- Keeps splashes (IPX4) out of a cover that shuts in the cable plugs behind a control board.
- The cover's open rim measures 81 mm from top to bottom and 86 mm across, with 5 mm corners and a 2.2 mm wall. Datum: the rim's upper outer edge and its middle line.
- It closes on a flat, painted steel panel. Feet outside the rim stop it 1.4 mm from the panel.
- The panel has three windows that must stay free. One runs from 7 to 31 mm below the datum and is 63 mm wide. Two run from 52 to 68 mm, and from 25.5 to 36.5 mm off the middle line.
- The cover's lower wall has a notch for the leads, 69 mm wide and open at the rim. Inside it stands a soft block, 74 mm wide, 34 mm high and 8 mm thick, which seals round the leads. Its foot is level with the rim and must be sealed too.
- Opened for service now and then. 400 a year.

The 1.4 mm gap sets the thickness: 2 mm closed-cell foam is squeezed by 30%, enough to follow paint and a moulded rim. Open-cell foam would soak up water.

It is a flat frame, 82 × 87 mm, so it shows 0.5 mm outside the rim all round and forgives a slightly crooked fit. Three of its sides are 5 mm wide, more than twice the wall that presses on them.

The lower side is 11 mm wide. The soft block inside the cover reaches 10.2 mm in from the rim's outer face, so it stands on this sill with its whole foot. Across the notch no wall presses on the sill, only the block: the 0.6 mm of squeeze is shared by 36 mm of foam, which is about 2% if both foams are alike, not 30%. That is a light touch, so a splash test with the leads in place must show that no water creeps beneath the block.

The opening is 66 × 77 mm and stays at least 2 mm from every window. The foam is self-adhesive and sticks to the panel, so it stays put when the cover comes off. A simple cutting die makes the whole part.

CAD program (build123d, mm):

```python
"""Cover gasket.

The origin lies on the panel in the middle of the outline, 40.5 mm below the brief's datum.
X points down, so the wide side is at +X; Z points toward the cover.
"""

from build123d import *

GASKET = (5, 2)
COVER_SPAN = (305, 386)
COVER_WIDTH = 86
COVER_CORNER = 5
LEAD_SEAL = (74, 34, 8)
span = COVER_SPAN
width = COVER_WIDTH
corner = COVER_CORNER
sill = LEAD_SEAL[2] - 2

length, width, rim = span[1] - span[0] + 1, width + 1, GASKET[0]
with BuildPart() as part:
    with BuildSketch():
        RectangleRounded(length, width, corner)
        with Locations((-sill / 2, 0)):
            RectangleRounded(length - 2 * rim - sill, width - 2 * rim, max(corner - rim, 2), mode=Mode.SUBTRACT)
    extrude(amount=GASKET[1])

result = part.part
```
